A cross tube meets the inner wall of a tracked base's side beam. A stiffener inside the beam, behind each side wall of the tube, must spread the tube's bending moment into the whole beam. Heights are from the axis of a spring that passes through.

- Beam: 155 mm wide inside, top underside at +60 mm, inside corners of 10 mm radius, open below.
- Tube: from 0 to -100 mm, on the inner wall only.
- Spring: 116 mm outside, central, slid in lengthwise.
- A track roller turns with its axis at -118 mm, 47 mm from the stiffener's middle plane. Its radius is 55 mm over the central 16 mm and 44 mm out to 34 mm each side.
- Moment: 2.6 kN m at the tube's end, when one roller on a kerb takes 12 kN upward and 8.4 kN sideways; shared by two stiffeners.
- 600 a year.

The spring decides this shape. A 122 mm opening clears it by 3 mm and leaves 16.5 mm of web at each side, so the strength has to come from thickness: 10 mm S355, laser cut and welded to the walls.

The opening would just break through at the top and leave thin points there, so it is cut away, 61 mm wide. Below the spring a strip 17 mm deep joins the sides. A web's share of 1.3 kN m, taken over the tube's 100 mm height, is 13 kN, or 76 MPa in that strip before bending. Bending adds to it and may pass yield at the opening's edge, which needs a test.

The lower edge rises toward the outer wall and stays 3 mm clear of the roller's rib. Its inner side reaches down to -100 mm to back the tube's full height. The outer side has no tube to back and stops at -53. The top corners have 11 mm radii to clear the beam's bends.

The model, in CadQuery:

```python
"""Beam web. One stands behind each side wall of the cross tube and passes its moments on to the whole beam; its long side faces the tube, and the spring lies in its eye.

X is u, from the beam's middle toward the outer wall. Y is z, up from the floor, so the spring's axis lies at 235."""

import cadquery as cq

IDLER_Z = 235
BEAM_W = 165
BEAM_Z1 = 300
BEAM_T, BEND_R = 5, 10
INSIDE = BEAM_W / 2 - BEAM_T
CROSS_H = 100
CROSS_TOP = 235
SADDLE_TOP = 144
BEAM_WEB_T = 10
SECOND_ARCH, SECOND_ARCH_R = [(-INSIDE, CROSS_TOP - CROSS_H), (-20, 157), (20, 157), (INSIDE, 182)], 60  # (u, z) of the beam web's lower edge
SPRING_D = 116


def web(arch, radius, thickness):
    """Fills the beam above an arch that runs from the inner wall to the outer."""
    return (
        cq.Workplane("XY")
        .polyline([*arch, (INSIDE, BEAM_Z1 - BEAM_T), (-INSIDE, BEAM_Z1 - BEAM_T)])
        .close()
        .extrude(thickness / 2, both=True)
        .edges("|Z and >Y")
        .fillet(BEND_R + 1)
        .edges("|Z")
        .filter(lambda e: abs(e.Center().x) < INSIDE - 1 and SADDLE_TOP + 1 < e.Center().y < CROSS_TOP)
        .fillet(radius)
    )


eye = SPRING_D / 2 + 3
spring_axis = cq.Workplane("XY", origin=(0, IDLER_Z, 0))

result = (
    web(SECOND_ARCH, SECOND_ARCH_R, BEAM_WEB_T)
    .cut(spring_axis.circle(eye).extrude(BEAM_WEB_T, both=True))
    .cut(spring_axis.box(eye, eye + 1, 2 * BEAM_WEB_T, centered=(True, False, True)))
)
```
